This gear is the front half of a stepped planet in a walking robot's joint reducer. We need 42 a year.

Take the step between the halves as zero, forward positive. The rear half is a 24-tooth wheel from 0 to −7 mm with a 15.00 mm bore, and the two must turn as one, with a tooth of each in line. Your gear drives a ring with 72 internal teeth, module 1, 20° pressure angle. The ring's axis lies 27 mm from yours and its teeth begin at +0.5 mm. The planet runs on nineteen loose needles, 1.5 mm thick and 15.8 mm long, round an 8 mm pin. Thrust shims stand at +9.3 and −7.3 mm.

At the joint's peak of 176 N m each of three planets takes 1,630 N at these teeth, in either direction. Everything runs in grease.

A ring of 72 teeth at 27 mm leaves 72 − 2 × 27 = 18 teeth. The gear is 9 mm wide, of which 8.5 mm meet the ring. With a form factor of about 0.31, 1,630 N bends the tooth roots to roughly 620 MPa at peak. The rim under them is only 2.2 mm thick, about as much as the teeth are deep, and this raises the stress by a factor of 1.3 to roughly 810 MPa. That calls for case-hardening steel.

A shank of 15.05 mm reaches back 7 mm and is pressed into the wheel with 0.05 mm of interference. It is thinner than the teeth's 15.5 mm root circle, so the hob runs out over it. A 0.4 mm chamfer starts the press. A round shank goes in at any angle, so a jig holds the two teeth in line meanwhile; otherwise the three planets would not mesh together.

Pin and needles add up to 11 mm, and need a race of 11.02 mm to run freely. The wheel squeezes the bore by about 0.03 mm, but grips only the rear 7 mm. A race finished before pressing would get a step of about 0.03 mm there, where needles want it true to a few thousandths. So the bore is made at 10.92 mm, and ground to 11.02 mm from end to end once the wheel is on. It runs right through and is itself the needles' race, hardened and ground, since a separate race would not fit in the 2 mm wall. The total length of 16 mm leaves 0.6 mm of play between the shims.

CAD program (build123d, mm):

```python
"""Small planet pinion. The step between the planet's halves lies at z = -16, and forward is +z."""

import math
from dataclasses import dataclass
from build123d import *

LEAD_IN = 0.4  # chamfer on seats, spigots and shaft ends
GRIP = 0.05  # a press fit's interference, on the shaft
SUN_TEETH, WHEEL_TEETH, PLANETS = 30, 24, 3  # a 3K compound planetary train
FIXED_TEETH = SUN_TEETH + 2 * WHEEL_TEETH
PRESSURE_ANGLE, BACKLASH = 20, 0.06
FLOAT = 0.5  # end play between parts that turn past each other
ROLLER_SECTION = 8
ROLLER_SHOULDER = 2.5
WEB_T = 3
FLANGE_SPIGOT = 2
CARRIER_T = 4
CARRIER_RIM = 7
POST_SPREAD = 10
NEEDLE_OD = 11.02  # the needles' race, ground from end to end once the wheel is pressed on
GRIND = 0.1  # what the bore leaves for that, on the diameter
HUB_SEAT_L = 11


@dataclass(frozen=True)
class Gearing:
    """One size of reducer, with its output bearing and flange."""

    name: str
    module: float
    pinion_teeth: int
    pinion_w: float
    wheel_w: float
    shank_d: float
    roller_bore: float
    ring_d: float
    nose_d: float
    face: float
    link_screw: int
    link_circle: tuple
    flange_screw: int
    flange_circle: tuple
    nose_circle: tuple
    dowel_circle: tuple
    flange_dowels: tuple
    link_dowels: tuple
    retainer_t: float = 3
    hollow: tuple = ()  # a pocket in the flange's back: its diameter, and the height of its floor

    output_teeth = property(lambda g: SUN_TEETH + WHEEL_TEETH + g.pinion_teeth)
    carrier_ratio = property(lambda g: 1 / (1 - FIXED_TEETH * g.pinion_teeth / (WHEEL_TEETH * g.output_teeth)))
    planet_ratio = property(lambda g: -g.carrier_ratio * FIXED_TEETH / WHEEL_TEETH)
    ratio = property(lambda g: g.carrier_ratio * (1 + FIXED_TEETH / SUN_TEETH))  # 19.2 to 1 with pinions of 18 teeth, 40 to 1 with 21
    sun_d = property(lambda g: g.module * (SUN_TEETH + 2))
    orbit = property(lambda g: g.module * (SUN_TEETH + WHEEL_TEETH) / 2)
    carrier_r = property(lambda g: g.orbit + CARRIER_RIM)
    roller_od = property(lambda g: g.roller_bore + 2 * ROLLER_SECTION)
    retainer_bore = property(lambda g: g.roller_od - 2 * ROLLER_SHOULDER)
    web_bore = property(lambda g: g.ring_d - 20)
    carrier_front = property(lambda g: -FLANGE_SPIGOT - FLOAT)
    planet_front = property(lambda g: g.carrier_front - CARRIER_T - FLOAT)
    planet_step = property(lambda g: g.planet_front - g.pinion_w)
    planet_back = property(lambda g: g.planet_step - g.wheel_w)
    web_front = property(lambda g: g.planet_back - FLOAT)
    web_back = property(lambda g: g.web_front - WEB_T)
    sun_back = property(lambda g: g.web_front - FLOAT)
    hub_back = property(lambda g: g.sun_back - HUB_SEAT_L)
    pin_circle = property(lambda g: (2 * g.orbit, PLANETS, 0))
    post_screws = property(lambda g: (2 * g.orbit, PLANETS, 180 / PLANETS + POST_SPREAD))
    post_dowels = property(lambda g: (2 * g.orbit, PLANETS, 180 / PLANETS - POST_SPREAD))


SMALL = Gearing("Small", module=1, pinion_teeth=18, pinion_w=9, wheel_w=7, shank_d=15, roller_bore=90, ring_d=97, nose_d=124, face=6, link_screw=5, link_circle=(60, 6, 30),
                flange_screw=4, flange_circle=(82, 6, 0), nose_circle=(115, 8, 22.5), dowel_circle=(89, 2, 90), flange_dowels=(82, 2, 30), link_dowels=(50, 2, 0))


def polar(radius, angle):
    return radius * math.cos(math.radians(angle)), radius * math.sin(math.radians(angle))


def top(z):
    """The face at height z that looks up. Points on top and bottom are (x, y)."""
    return lambda x, y: Plane((x, y, z), (1, 0, 0), (0, 0, 1)).location


def bottom(z):
    return lambda x, y: Plane((x, y, z), (1, 0, 0), (0, 0, -1)).location


def drill(face, points, diameter, depth):
    with Locations(*[face(*p) for p in points]):
        Cylinder(diameter / 2, depth, align=(Align.CENTER, Align.CENTER, Align.MAX), mode=Mode.SUBTRACT)


def boss(face, points, diameter, height):
    with Locations(*[face(*p) for p in points]):
        Cylinder(diameter / 2, height, align=(Align.CENTER, Align.CENTER, Align.MIN))


def slab(outline, plane, start, end, mode=Mode.ADD):
    """A flat outline, extruded between two heights over a plane."""
    extrude(plane.offset(start) * outline, end - start, dir=plane.z_dir, mode=mode)


def gear_outline(module, teeth, addendum=1.0, dedendum=1.25, thinner=BACKLASH, first=0.0):
    """Involute teeth, one of them at the angle first. With the depths swapped it is the opening of a ring gear."""
    pitch_r = module * teeth / 2
    base_r, tip_r, root_r = pitch_r * math.cos(math.radians(PRESSURE_ANGLE)), pitch_r + addendum * module, pitch_r - dedendum * module
    foot_r = max(base_r, root_r)
    involute = lambda r: math.sqrt((r / base_r) ** 2 - 1) - math.acos(base_r / r)
    half = lambda r: math.degrees((math.pi * module / 2 - thinner) / (2 * pitch_r) + involute(pitch_r) - involute(max(r, base_r)))
    edges = []
    for k in range(teeth):
        middle = first + k * 360 / teeth
        at = lambda r, side: polar(r, middle + side * half(r))
        for side in (-1, 1):
            edges.append(Edge.make_three_point_arc(at(foot_r, side), at((foot_r + tip_r) / 2, side), at(tip_r, side)))
            if foot_r > root_r:
                edges.append(Edge.make_line(at(root_r, side), at(foot_r, side)))
        edges.append(Edge.make_line(at(tip_r, -1), at(tip_r, 1)))
        edges.append(Edge.make_line(at(root_r, 1), polar(root_r, middle + 360 / teeth - half(root_r))))
    return Face(Wire(edges))


g = SMALL

with BuildPart() as pinion:
    slab(gear_outline(g.module, g.pinion_teeth), Plane.XY, g.planet_step, g.planet_front)
    boss(bottom(g.planet_step), [(0, 0)], g.shank_d + GRIP, g.wheel_w)
    chamfer(pinion.edges().sort_by(Axis.Z)[0], LEAD_IN)
    drill(top(0), [(0, 0)], NEEDLE_OD - GRIND, -g.planet_back)

result = pinion.part
```
